- Body of a robot's hand. It swings on the wrist joint and guides a ram that extends 150 mm.
- Datum: pitch axis, X forward. The joint's output face lies 49 mm to one side of the ram's axis: 97 mm across, twelve M5 threads on a 72 mm circle, and a 30 mm cable tube in its middle.
- Ram: 70 mm across, rear end at X -235 when in. It slides in two plastic guides, each 20 mm long. One is fixed with its front at X 63; the other rides on the ram's rear end.
- The fixed guide is held by four M5 screws: X 53, Y ±31, through top and bottom.
- The guides must stop the ram from turning under 40 N m, the roll motor's peak.
- Underneath, an actuator's bracket: four M4 at X -209.5 and -194.5, Y ±20.
- On top, a camera hood: four M4 at X -150 and 30, Y ±34; and a circuit board on four M3, 102 × 58 mm apart, centred at X -78.
- Also on top, a bush in an 18 mm hole for the cable from the joint's tube: X 0, 26 mm from the ram's axis toward the joint.
- On the side away from the joint, a cover of 120 × 84 mm: four M4 at X -65 and 41, 35 mm above and below the ram's axis.
- Load: 27 kg, 452 mm ahead of the axis.
- Splashes; 40 a year.

A square guide in a square bore stops the ram from turning without a key, and square tube comes with that bore. I saw 6061 tube, 100 × 100 × 5 mm, to 325 mm and mill the holes. Its flat sides also take the joint, bracket, hood and board directly.

The length comes from the ram. Fully out, the two guides still stand 128 mm apart, so the payload presses the rear one with 265 × (452 - 53) / 128 = 826 N. The tube runs to X -262, which leaves room for an end plug behind the ram.

Bending is slight: 120 N m on a section modulus of 55,100 mm³ is 2 MPa. The wall is there for threads and for the joint's seat. A recess 97.06 mm across and 1 mm deep centres the joint. Twelve 11 mm holes in the opposite wall let the key and screws through to it. Two more, in the top and bottom at X -225, reach the rear guide's screws. The side cover shuts the twelve, and a rubber plug each of the two.

The part in build123d (millimetres):

```python
"""Wrist housing."""

import math
from collections import namedtuple
from build123d import *

CONTROL_BOARD = (110, 66)
BOARD_INSET = 4
Reducer = namedtuple("Reducer", "size od flange pcd n screw body depth face length bore shaft out out_pcd out_screw stub stub_pcd")
R32 = Reducer(32, 147, 11, 132, 12, 5, 115, 32.5, 25, 65.5, 36, 44, 97, 72, 5, 54, 45)
SLEEVE_D = 30
BOX = 100
BOX_WALL = 5
BOX_R = 8
BOX_X = (-262, 63)
WRIST_PILOT = 1
GUIDE_L = 20
RAM_REAR = -235
RAM_FACE = 80
ACTUATOR_L = 256
HOOD_SCREWS = [(x, y) for x in (-150, 30) for y in (-34, 34)]
HOOD_BOARD_X = -78
HOOD_CABLE = (0, -26)
SIDE_COVER = (120, 84)
PLUG_HOLE = 11
CLEARANCE = {3: 3.4, 4: 4.5, 5: 5.5, 6: 6.6, 8: 9, 10: 11, 12: 13}
BUSH_D = 18
DOWN = (Align.CENTER, Align.CENTER, Align.MAX)


def polar(r, angle, centre=(0, 0)):
    return centre[0] + r * math.cos(math.radians(angle)), centre[1] + r * math.sin(math.radians(angle))


def ring_of(pcd, n, start=0, centre=(0, 0)):
    return [polar(pcd / 2, start + 360 * k / n, centre) for k in range(n)]


def corners(length, width, centre=(0, 0)):
    return [(centre[0] + i * length / 2, centre[1] + j * width / 2) for i, j in ((-1, -1), (1, -1), (1, 1), (-1, 1))]


def board_holes(board, centre=(0, 0)):
    return corners(board[0] - 2 * BOARD_INSET, board[1] - 2 * BOARD_INSET, centre)


def on(plane, points):
    """Places on a face, given as a plane or as its height on Z."""
    plane = plane if isinstance(plane, Plane) else Plane.XY.offset(plane)
    return Locations(*[plane.location * Pos(*p) for p in points])


def under(z):
    """The underside at that height: X runs as on top, Y the other way."""
    return Plane((0, 0, z), (1, 0, 0), (0, 0, -1))


def drill(plane, points, d, depth):
    with on(plane, points):
        Cylinder(d / 2, depth, align=DOWN, mode=Mode.SUBTRACT)


BOX_TOP, BOX_BOTTOM = Plane.XY.offset(BOX / 2), under(-BOX / 2)
BOX_NEAR, BOX_FAR = Plane.XZ.offset(BOX / 2), Plane((0, BOX / 2, 0), (1, 0, 0), (0, 1, 0))
GUIDE_SCREW_Y = 31
GUIDE_SCREWS = [(BOX_X[1] - GUIDE_L / 2, way * GUIDE_SCREW_Y) for way in (1, -1)]
PISTON_X = RAM_REAR + GUIDE_L / 2
SIDE_COVER_SCREWS = corners(SIDE_COVER[0] - 14, SIDE_COVER[1] - 14, (-12, 0))
ACTUATOR_X = RAM_FACE - ACTUATOR_L
ANCHOR_FOOT = 40
ANCHOR_SCREWS = corners(15, 40, (ACTUATOR_X - ANCHOR_FOOT + 14, 0))


def wrist_holes():
    return [(BOX_NEAR, [(0, 0)], SLEEVE_D), (BOX_NEAR, ring_of(R32.out_pcd, 12), CLEARANCE[5]), (BOX_FAR, ring_of(R32.out_pcd, 12), 11), (BOX_FAR, SIDE_COVER_SCREWS, 4),
            (BOX_TOP, [(PISTON_X, 0)], PLUG_HOLE), (BOX_BOTTOM, [(PISTON_X, 0)], PLUG_HOLE), (BOX_TOP, GUIDE_SCREWS, CLEARANCE[5]), (BOX_BOTTOM, GUIDE_SCREWS, CLEARANCE[5]), (BOX_BOTTOM, ANCHOR_SCREWS, 4),
            (BOX_TOP, HOOD_SCREWS, 4), (BOX_TOP, board_holes(CONTROL_BOARD, (HOOD_BOARD_X, 0)), 3), (BOX_TOP, [HOOD_CABLE], BUSH_D)]


with BuildPart() as housing:
    with BuildSketch(Plane.YZ.offset(BOX_X[0])):
        RectangleRounded(BOX, BOX, BOX_R)
        RectangleRounded(BOX - 2 * BOX_WALL, BOX - 2 * BOX_WALL, BOX_R - BOX_WALL, mode=Mode.SUBTRACT)
    extrude(amount=BOX_X[1] - BOX_X[0])
    for plane, points, d in wrist_holes():
        drill(plane, points, d, BOX_WALL + 1)
    drill(BOX_NEAR, [(0, 0)], R32.out + 0.06, WRIST_PILOT)

result = housing.part
```
